When a small solenoid admits pilot air, this piece must push an air valve's spool through its 6 mm stroke.

- It runs in a moulded cylinder, open at the valve body's end face and 11 mm deep from there. The bore is 24 mm at the open end and narrows to 23.8 mm at the closed end.
- The spool's nose has a flat tip 7 mm across with a 2.3 mm centre hole, 2 mm off the cylinder's axis. It stands 6 mm out from the body's face at rest and is flush with it at full stroke, where the piston must stop against the body.
- Air enters through a 1.5 mm hole in the closed end, 3.6 mm off the axis. It must act on the whole piston from the start.
- An O-ring 21 x 1.5 seals it; the side toward the body is vented.
- Pilot air is 6 bar, at most 8: 0.8 MPa × π/4 × 24² = 362 N.
- Life is 10,000 cycles, and 5,000 pieces are needed a year.

The cylinder is 11 mm deep and the stroke takes 6, which leaves 5 mm for the piston. It is a 4.5 mm disc with a pip 0.5 mm high.

The pip rests on the closed end and keeps a gap there, so air spreads over the whole face at once. It is 4 mm across, and the air hole's near edge is 2.85 mm off the axis, so the pip cannot cover it.

The other face is plain and flat. It meets the spool's nose although that sits 2 mm off centre, and then stops on the valve body. If the spool sticks, the nose presses with 362 N on 34 mm², or 11 MPa, which acetal bears easily. Acetal also slides well in a moulded bore.

At 23.6 mm across, the disc clears the narrow end by 0.1 mm a side. The groove's 21.3 mm root squeezes the ring by 10 to 14% along the tapered bore, light enough to move freely.

It is turned from rod in one chucking. Moulding would leave a parting line across the seal's groove.

The part in OpenSCAD (millimetres):

```openscad
// Pilot piston.

$fn = 96;

GLAND_W = 2;
EASY_GLAND = 2.7;
PILOT_BORE = 24;
PILOT_T = 5;
PILOT_GROOVE = [PILOT_BORE - EASY_GLAND, 1.3, GLAND_W];  // root diameter, z, width
PILOT_OUTLINE = [  // diameter, z
    [PILOT_BORE - 0.4, 0],
    [PILOT_BORE - 0.4, PILOT_T - 0.5],
    [4, PILOT_T - 0.5],
    [4, PILOT_T]  // the pip lets air under it
];

module piston(outline, grooves) {
    rotate_extrude()
        difference() {
            polygon(concat(
                [[0, outline[0][1]]],
                [for (p = outline) [p[0] / 2, p[1]]],
                [[0, outline[len(outline) - 1][1]]]
            ));
            for (g = grooves)
                translate([g[0] / 2, g[1]])
                    square([g[0], g[2]]);
        }
}

piston(PILOT_OUTLINE, [PILOT_GROOVE]);
```
